The electronics trays get warm, so each one gets a fan at its end that moves air along the row of units. I need the bracket that holds it.

The fan is a standard 80 x 80 x 25 mm one, 90 g, with four holes on a 71.5 mm square. The tray is a 5 mm aluminium plate. Measured from its middle, the tray ends at y = 330 mm and the units at y = 240, so the strip between is yours. Two M4 threads wait there, at x = ±30, y = 290. The units stand up to 100 mm tall.

The fan must come off from the units' side, because the far side can't be reached once the tray is in. The tray sits on rubber mounts inside the closed body, so it's dry and shocks are mild. 60 a year.

One bend makes the bracket: an upright 90 mm wide and 97 high, and a 45 mm foot under the fan. The fan weighs next to nothing, so 2 mm steel is plenty. It is laser-cut, folded and zinc plated.

The upright's outer face stands at y = 326, just inside the tray's edge. The foot runs back to 281, clear of the units. Its two 4.5 mm holes meet the threads at 290. They lie 9 mm beyond the fan's body, so a key gets at the screws with the fan in place.

The air opening is 76 mm. Its centre is 52 mm up, which leaves 10 mm between fan and foot for the bend. Two 5.4 mm holes, at opposite corners of the fan, take pressed-in M4 nuts: two screws are plenty for 90 g. The nuts are fixed, so the fan's screws go in from the units' side and nobody has to hold a nut behind.

The part in CadQuery (millimetres):

```python
"""Fan bracket. The origin lies on the tray's top, under the upright's outer face: x = 0, y = 326 from the tray's middle."""

import math
import cadquery as cq

SKIN = 2
CLEAR = {3: 3.4, 3.5: 4, 4: 4.5, 5: 5.5, 6: 6.6, 8: 9, 10: 11, 12: 13.5}
CLINCH_HOLE = {4: 5.4, 5: 6.4, 6: 8.7}
SIDES = (1, -1)
WIDTH, DEPTH, HEIGHT = 90, 45, 97
BEND = 2 * SKIN  # outside radius; the inside radius is SKIN

FAN_BRACKET_SCREWS = [(s * 30, -36) for s in SIDES]
TRAY_FAN = (0, -SKIN, 52)
TRAY_FAN_SCREWS = [(s * 35.75, s * 35.75) for s in SIDES]  # 80 mm fan

upright = (
    cq.Workplane("XY", origin=(0, -SKIN / 2, BEND))
    .box(WIDTH, SKIN, HEIGHT - BEND, centered=(True, True, False))
    .copyWorkplane(cq.Workplane("XZ", origin=TRAY_FAN))
    .pushPoints([(0, 0)])
    .hole(76)
    .copyWorkplane(cq.Workplane("XZ", origin=TRAY_FAN))
    .pushPoints(TRAY_FAN_SCREWS)
    .hole(CLINCH_HOLE[4])
)

flange = (
    cq.Workplane("XY", origin=(0, -(DEPTH + BEND) / 2, 0))
    .box(WIDTH, DEPTH - BEND, SKIN, centered=(True, True, False))
    .copyWorkplane(cq.Workplane("XY", origin=(0, 0, SKIN)))
    .pushPoints(FAN_BRACKET_SCREWS)
    .hole(CLEAR[4])
)

c = math.sqrt(0.5)
bend = (
    cq.Workplane("YZ")
    .moveTo(0, BEND)
    .threePointArc((-BEND + BEND * c, BEND - BEND * c), (-BEND, 0))
    .lineTo(-BEND, SKIN)
    .threePointArc((-BEND + SKIN * c, BEND - SKIN * c), (-SKIN, BEND))
    .close()
    .extrude(WIDTH / 2 - SKIN / 2, both=True)  # corner reliefs
)

result = upright.union(bend).union(flange)
```
